- Purpose: the lower bearing of a turning focus column in opera glasses. It is fitted last, from underneath.
- Heights are from the lower bridge's top face, upwards.
- Lower bridge: 3 mm thick, bore 3.5 mm, counterbore 6.0 mm in diameter from the underside up to -1.4.
- Column foot: flat underside at 0.4, tapped M2.5 x 0.45 right through to 6.0. A rod lands on the foot's top face, so nothing may reach that face.
- The column is held lengthwise at its upper end. This bearing must allow 0.4 mm of float each way, and must never pinch the bridge.
- The table is 4.2 mm below the bridge's underside.
- Side load: about 50 N, from a hand on one eyecup.
- Thread-locked; dry; 1,500 a year.

The screw has to be tight in the foot and loose in the bridge, which calls for a shoulder. I turn it from 11SMnPb30 steel and blacken it; 1,500 a year is too few for heading.

The shoulder is 3.44 mm in diameter, a running fit in the 3.5 mm bore. It is 2.2 mm long. Seated on the foot, it holds the head's face at -1.8, which is 0.4 mm below the counterbore's floor. The foot has the same 0.4 mm above the bridge, so the column floats both ways.

The head is 5.5 mm across and 1.2 mm high, and in the middle of its float ends flush with the underside. Its slot is 0.6 mm wide and deep, which leaves half the head's height.

A 1.1 mm relief, 1.9 mm in diameter, lets the shoulder seat fully. With the column at the top of its float, the 50 N acts up to 2.2 mm from it: 110 Nmm on 0.67 mm³ is 163 MPa, under half the yield of cold-drawn bar. The threaded end is 5 mm long with its relief and stops at 5.4.

CAD program (CadQuery, mm):

```python
"""Pivot screw, drawn head up, so upside down to its place in the glasses.

z = 0 is the face under the head, at -1.8 in the brief; the thread's tip, at the bottom here, is at 5.4 there.
"""

import cadquery as cq

PLATE = 3
PLAY = 0.06  # off the shaft of a running fit
FLOAT = 0.4  # end room that takes up the scatter of the sheet's thickness
EDGE = 0.3  # broken edges and thread starts
RELIEF = 1.1  # width of a thread's relief or run-out
PIVOT_M = 2.5

HEAD_D = 5.6
PIVOT_SLOT = 0.6
PIVOT_HEAD_D, PIVOT_HEAD_H, PIVOT_D, PIVOT_THREAD = 5.5, 1.2, 3.5, 5
PIVOT_SINK = PIVOT_HEAD_H + FLOAT
PIVOT_L = PLATE - PIVOT_SINK + 2 * FLOAT

shank = (PIVOT_D - PLAY) / 2
thread = PIVOT_M / 2
neck = thread - EDGE
tip = -PIVOT_L - PIVOT_THREAD

result = (
    cq.Workplane("XZ")
    .polyline([
        (0, tip),
        (neck, tip),
        (thread, tip + EDGE),
        (thread, -PIVOT_L - RELIEF),
        (neck, -PIVOT_L - RELIEF),
        (neck, -PIVOT_L),
        (shank, -PIVOT_L),
        (shank, 0),
        (PIVOT_HEAD_D / 2, 0),
        (PIVOT_HEAD_D / 2, PIVOT_HEAD_H),
        (0, PIVOT_HEAD_H),
    ])
    .close()
    .revolve(360, (0, 0, 0), (0, 1, 0))
)

slot = (
    cq.Workplane("XY", origin=(0, 0, PIVOT_HEAD_H))
    .box(2 * HEAD_D, PIVOT_SLOT, 2 * PIVOT_SLOT)
)
result = result.cut(slot)
```
